The stabilised camera of a small drone has a case in two halves; this is the upper one. Datum: the tilt axis is x, y runs rearward, z up, and the halves meet at z 0 (mm).

- Left: a ball bearing, 8 across, from x −11.9 to −9.9. Outside it a fixed stop key reaches 4.4 from the axis and must stay clear of this half.
- Right: the tilt motor's hub, 5 (y) x 3.6 (z), enters through the side. It has a 7 mm flange inside, from x 11.7 inward.
- Front panel: 22.2 x 17.4, corners 3.1, with a flange behind the case's rim. Its window is 0.1 larger all round.
- Sensor board: 1.0 thick, front face y 2.3, top edge z 7.5.
- Screws come up from the lower half at (7.3, −4.3) and (−6.8, 6.4).

The yoke's cups stand at x ±14.3 and its bar at y 15.1. The camera tilts 90° down and 20° up between them. The motor gives 4 mN m at most, so keep it light. 50,000 a year.

Low mass and a snug hold on the bearing and hub matter here, not strength. PC-ABS, injection moulded, gives thin walls and clean small features: 1.0 mm on top, 1.2 at the sides and back.

The case is 26 mm wide, which leaves 1.3 to each cup. Its rounded back corner swings 13.5 mm from the axis, clear of the yoke's bar.

Bearing and motor hub both lie across the joint at z 0, so the two halves simply close on them. A shoulder in a block keeps the bearing from moving inward. The opening outside it is 9.2 mm across, which clears the stop key but leaves the outward hold to the lower half. On the right, the wall has a notch that fits the hub's flats and drives the camera without slip.

Two ribs form a slot for the sensor board, and a stop above it leaves 0.1 mm. Bosses with 1.1 mm pilots take the screws from below, so the top stays smooth. One slide forms the front window.

The bearing block is cored from below with two pockets, at y 0.5 to 3.8 on each side of the axis. Solid, it would be 4.3 x 10 mm and over 5 high above the bearing, under a 1.0 mm top, so it would sink, hold voids and add needless mass. The pockets end at the case's own inside and so follow its rounded top corner, since a flat end at z 9.4 would break through it. This leaves walls of 0.9 to 1.3 and a middle rib that, with the block's sides, still bears on the bearing, and saves 0.08 g. The 9.2 mm opening reaches 0.2 over the bearing, or a lip under 0.2 thick would be left in front of the pockets.

The part in CadQuery (millimetres):

```python
"""Camera top."""

import math
import cadquery as cq

THIN = 1.0
PLATE = 1.2
DRAFT = 0.6
PIN_DRAFT = 0.8
SMALL_PILOT = 1.1
SMALL_BOSS = 3.1
CAMERA_X, CAMERA_Y, CAMERA_H, CAMERA_R = 13, (-10, 10.5), 10.4, 4.5
FACE = (22.4, 17.6, 3.2)
LENS_OFFSET = -3
CAMERA_SCREWS, SENSOR_Y = [(7.3, -4.3), (-6.8, 6.4)], 2.3
DRIVE_FLATS = (5, 3.6)
IDLER_BEARING = (5, 8, 2)
IDLER_BEARING_X = 9.9
PITCH_KEY_R = 4.4


def peg(d, z0, z1, draft=DRAFT):
    """A drafted boss or core pin from its root z0 to its tip z1, where it is d across."""
    root = d / 2 + abs(z1 - z0) * math.tan(math.radians(draft))
    return cq.Workplane(obj=cq.Solid.makeCone(root, d / 2, abs(z1 - z0), cq.Vector(0, 0, z0), cq.Vector(0, 0, z1 - z0)))


def rib(x, y, z0, z1, draft=DRAFT):
    """A drafted rib or pocket from its root z0 to its tip z1, where it spans x and y."""
    more = abs(z1 - z0) * math.tan(math.radians(draft))
    plane = cq.Plane((sum(x) / 2, sum(y) / 2, z0), (1, 0, 0), (0, 0, z1 - z0))
    return (
        cq.Workplane(plane)
        .rect(abs(x[1] - x[0]) + 2 * more, abs(y[1] - y[0]) + 2 * more)
        .extrude(abs(z1 - z0), taper=draft)
    )


def rod(d, a, b):
    """A cylinder d across, from a to b along X."""
    return cq.Workplane("YZ", origin=(a, 0, 0)).circle(d / 2).extrude(b - a)


def pilot(d, mouth, end):
    """A blind hole for a thread-forming screw, d across at half its depth, with its lead-in."""
    core = peg(d - abs(end - mouth) * math.tan(math.radians(PIN_DRAFT)), mouth, end, PIN_DRAFT)
    return core.union(peg(d, mouth, mouth + math.copysign(0.25, end - mouth), 45))


def camera_skin(wall=0.0):
    """The upper half of the camera; with wall, the room inside."""
    lean, thick = math.tan(math.radians(PIN_DRAFT)), wall * PLATE / THIN  # the sides and the back are thicker
    x, high, (front, back), low = CAMERA_X - thick, CAMERA_H - wall, CAMERA_Y, -int(bool(wall))
    top = high + 0.01
    skin = (
        cq.Workplane("XZ", origin=(0, back + 1, 0))
        .polyline([(x - low * lean, low), (x - high * lean, high), (-x + high * lean, high), (-x + low * lean, low)])
        .close()
        .extrude(back - front + 2)
        .edges("|Y and >Z")
        .fillet(CAMERA_R - wall)
    )
    side = (
        cq.Workplane("YZ", origin=(-15, 0, 0))
        .polyline([
            (front + wall + low * lean, low),
            (back - thick - low * lean, low),
            (back - thick - top * lean, top),
            (front + wall + top * lean, top),
        ])
        .close()
        .extrude(30)
        .edges("|X and >Z").edges(">Y")
        .fillet(3.2 - wall)
        .edges("|X and >Z").edges("<Y")
        .fillet(1.15 - wall)
    )
    return skin.intersect(side)


outer, seat = IDLER_BEARING[1], (-IDLER_BEARING_X - IDLER_BEARING[2], -IDLER_BEARING_X)

inner = rib((-CAMERA_X, seat[1] + 1.2), (-outer / 2 - THIN, outer / 2 + THIN), CAMERA_H, 0)  # bearing block
for side in (1, -1):  # its two pockets, which end at the case's own inside
    inner = inner.cut(rib((-CAMERA_X - 1, seat[1] + 0.05), (side * 0.5, side * 3.8), 0, CAMERA_H))
for y in (SENSOR_Y - 1.15, SENSOR_Y + 1.15):  # slot for the sensor board
    inner = inner.union(rib((LENS_OFFSET + 1, LENS_OFFSET + 4), (y, y + 1), CAMERA_H, 6.4))
inner = inner.union(
    cq.Workplane(origin=(LENS_OFFSET + 1, SENSOR_Y - 0.5, 7.6)).box(3, 2, CAMERA_H - 7.6, centered=False)
)
for x, y in CAMERA_SCREWS:
    inner = inner.union(peg(SMALL_BOSS, CAMERA_H, 0).translate((x, y, 0)))
inner = inner.union(rib((-1, 1), (0, 5), CAMERA_H, 0).translate((*CAMERA_SCREWS[1], 0)))

half = camera_skin().cut(camera_skin(THIN)).union(inner.intersect(camera_skin(THIN / 2)))
half = half.cut(
    cq.Workplane("XZ", origin=(0, CAMERA_Y[0] + THIN + 0.3, 0))
    .rect(FACE[0], FACE[1])
    .extrude(THIN + 1.3)
    .edges("|Y")
    .fillet(FACE[2])
)
half = half.cut(rod(outer, seat[0], seat[1] + 0.2))  # the groove keeps the bearing on its trunnion
half = half.cut(rod(outer - 1.2, seat[1], seat[1] + 1.5))
# room for the fixed stop key; leaves no thin lip in front of the pockets
half = half.cut(rod(2 * PITCH_KEY_R + 0.4, -CAMERA_X - 1, seat[0] + 0.2))
half = half.cut(
    cq.Workplane(origin=(CAMERA_X - 2, 0, 0)).box(3, DRIVE_FLATS[0], DRIVE_FLATS[1], centered=(False, True, True))
)
for x, y in CAMERA_SCREWS:
    half = half.cut(pilot(SMALL_PILOT, 0, 4.5).translate((x, y, 0)))

result = half
```
